A spinning wheel's flyer lies in an open-topped saddle, and yarn can pull it forward with up to 10 N. This part, left of the saddle seen from the front, stops the bearing from coming out forward; a mirrored one works on the right.

All sizes are from the flyer's axis and the front face of the wooden upright. The bearing's front face is 6 mm behind that face. Its outer ring runs from 42.5 to 47 mm diameter, with a seal inside that must not be touched. Round it the wood is recessed to 53 mm diameter, 6 deep. A pilot for a 2.9 mm screw is 41 out and 16 below the axis. The upright ends at the axis's height, 38 mm out, in a corner rounded to 8 mm, and its flank slopes outward below, by 87 mm in 158. The flyer is lowered in by hand, up to 2 mm out of place, and the wood's thickness varies by some tenths. 300 a year.

Only the bearing's outer ring may be touched, so the nose begins 21.5 mm from the axis, just outside the seal's 21.25. It reaches 5.1 mm into the recess and leaves 0.9 in front of the bearing, so a thicker or thinner board never pinches it. The nose's outer side follows the recess with 0.2 mm of play, which stops the keeper from turning on its single screw.

The top 5 mm of the nose slopes back by 2.5, so a flyer lowered too far forward slides into place.

The body is an 8 mm thick plate, 22.5 high, that follows the upright's outline and ends level with its top, leaving the way out clear. With 10 N to carry, PETG is ample. A mould would not pay for 300, so I print it with the flat front face down, and round the sharp lower corner to 1.5 mm, where the nozzle would leave a poor tip.

CAD program (OpenSCAD, mm):

```openscad
// Left keeper. The origin is on the flyer's axis, in the upright's front face; y points up and z forward.
//
// SHOULDER_Z and AXIS_Z are heights over the table.

$fn = 96;

WIDTH = 250;
TOP_W = 76;
SHOULDER_Z = 88;
AXIS_Z = 246;  // the flyer's axis lies in the uprights' top edge
TOP_R = 8;
TIP_R = 1.5;  // the nozzle leaves no sharp tip
FIT = 0.2;
CLEAR_D = 3.2;
BEARING_Y = 6;  // front face of the 6906
RELIEF_D = 53;  // in front of the saddle, for the keepers' noses
KEEPER_T = 8;
KEEPER_X = 21.5;
KEEPER_H = 22.5;
NOSE_H = 11;
KEEPER_SCREW = [41, -16];
NOSE_LEAD = [2.5, 5];  // depth and height of the slope that leads the bearing in behind the noses
FRONT_FLOAT = 0.9;
BREAK = 0.5;  // chamfer round the front face

eps = 0.01;

function arc(centre, r, from, to, steps = 24) =
    [for (i = [0:steps])
        let (a = from + (to - from) * i / steps)
        centre + r * [cos(a), sin(a)]];

module keeper_outline() {
    tip_x = TOP_W / 2 + KEEPER_H * (WIDTH - TOP_W) / 2 / (AXIS_Z - SHOULDER_Z);
    slope = atan2(KEEPER_H, tip_x - TOP_W / 2);  // of the outer edge, below horizontal
    top_centre = [TOP_W / 2 - TOP_R * tan(slope / 2), -TOP_R];
    tip_centre = [tip_x - TIP_R / tan(slope / 2), TIP_R - KEEPER_H];

    polygon(concat(
        [[KEEPER_X, -KEEPER_H], [KEEPER_X, 0]],
        arc(top_centre, TOP_R, 90, 90 - slope),
        arc(tip_centre, TIP_R, 90 - slope, -90)
    ));
}

module keeper() {
    difference() {
        hull() {
            linear_extrude(KEEPER_T - BREAK)
                keeper_outline();
            translate([0, 0, KEEPER_T - eps])
                linear_extrude(eps)
                    offset(delta = -BREAK)
                        keeper_outline();
        }
        translate([KEEPER_SCREW[0], KEEPER_SCREW[1], -1])
            cylinder(d = CLEAR_D, h = KEEPER_T + 2);
    }
}

module nose() {
    nose_z = FRONT_FLOAT - BEARING_Y;
    lead_depth = NOSE_LEAD[0];
    lead_height = NOSE_LEAD[1];

    intersection() {
        translate([KEEPER_X, 0, 0])
            rotate([90, 0, 90])
                linear_extrude(RELIEF_D / 2)
                    polygon([
                        [0, eps],  // reaches into the keeper
                        [0, nose_z + lead_depth],
                        [-lead_height, nose_z],
                        [-NOSE_H, nose_z],
                        [-NOSE_H, eps],
                    ]);
        translate([0, 0, nose_z - 1])
            cylinder(r = RELIEF_D / 2 - FIT, h = 2 - nose_z, $fn = 360);
    }
}

// Its nose takes the yarn's pull from the bearing's outer ring, and keeps the keeper from turning.
module right_keeper() {
    union() {
        keeper();
        nose();
    }
}

mirror([1, 0, 0])
    right_keeper();
```
